People with weak, wet hands must tighten an M6 screw without tools, and this part is what they hold. It goes on a stainless hexagon bolt to ISO 4014, 10 mm across flats with a head 4 mm high and 18 mm of thread. Measured from the face that bears on the flat back of a saddle washer with a 6.6 mm hole, a 40 mm bolt must stand out 34.5 mm and a 50 mm bolt 44.5 mm. The joint wants about 1,250 N of clamp force. The yearly need is 300,000, for bathroom use.

The torque is about 0.2 x 1,250 N x 6 mm = 1.5 Nm. Older women's key pinch averages about 55 N, and weak, wet hands should be allowed no more than 30 N. Two wings spanning 58 mm let finger and thumb push about 25 mm from the axis, so each gives 1.5 / 0.050 = 30 N. A span of 30.5 mm is too short: the push comes about 12 mm from the axis, and each finger must give 1.5 / 0.024 = 62 N. With 30 N such wings give 0.72 Nm and 600 N of clamp force, under half of what the joint wants. The underside of each wing runs level before it curves up, which keeps the wing tall where the finger pushes. The wings are 4.5 mm thick, with edges rounded to 1.5 mm for bare fingers.

The head is moulded in PA6-GF30 straight over the bolt. The hexagon keys it against turning, and 3.5 mm of plastic closes over its top. The bolt's head sits 5.5 mm above the bearing face, which gives the lengths asked for both bolts from one shape. The mould shuts on the plain shank, clear of the thread.

The hub is 13 mm across at the bearing face and widens upward, which leaves 1.4 mm of plastic over the hexagon's corners.

The part in CadQuery (millimetres):

```python
"""Wing head."""

import math

import cadquery as cq

HUB_D, HUB_END_D, HUB_H = 13, 16, 13
WING_SPAN, WING_H, WING_T, WING_EDGE_R = 58.8, 17, 4.5, 15  # 58 mm across the rounded tips
THREAD = 6
BOLT_L = 40
BOLT_AF = 10
BOLT_HEAD_H = 4
BOLT_SUNK = 5.5


def make_bolt(length=BOLT_L):
    return (
        cq.Workplane("XY")
        .polygon(6, BOLT_AF / math.cos(math.pi / 6))
        .extrude(BOLT_HEAD_H)
        .faces("<Z")
        .workplane()
        .circle(THREAD / 2)
        .extrude(length)
        .faces("<Z")
        .edges()
        .chamfer(0.6)
    )


def wing_body():
    """The face that bears on the washer is z = 0."""
    tip = WING_SPAN / 2
    wing = (
        cq.Workplane("XZ")
        .workplane(offset=-WING_T / 2)
        .moveTo(0, HUB_H - 2)
        .lineTo(4, HUB_H - 2)
        .lineTo(8, WING_H)
        .lineTo(tip, WING_H)
        .radiusArc((tip - WING_EDGE_R, 2), WING_EDGE_R)  # a quarter circle, which runs smoothly into the level underside
        .lineTo(0, 2)
        .close()
        .extrude(WING_T)
        .edges("|Y")
        .edges(">Z")
        .fillet(3)
    )
    wings = wing.union(wing.mirror("YZ")).faces("|Y").edges().fillet(1.5)
    profile = (
        cq.Sketch()
        .polygon([(0, 0), (HUB_D / 2, 0), (HUB_END_D / 2, HUB_H - 1), (0, HUB_H), (0, 0)])
        .vertices(">X")
        .fillet(1.5)
    )
    hub = cq.Workplane("XZ").placeSketch(profile).revolve(360, (0, 0), (0, 1))
    return wings.union(hub)


result = wing_body().cut(make_bolt().translate((0, 0, BOLT_SUNK)))
```
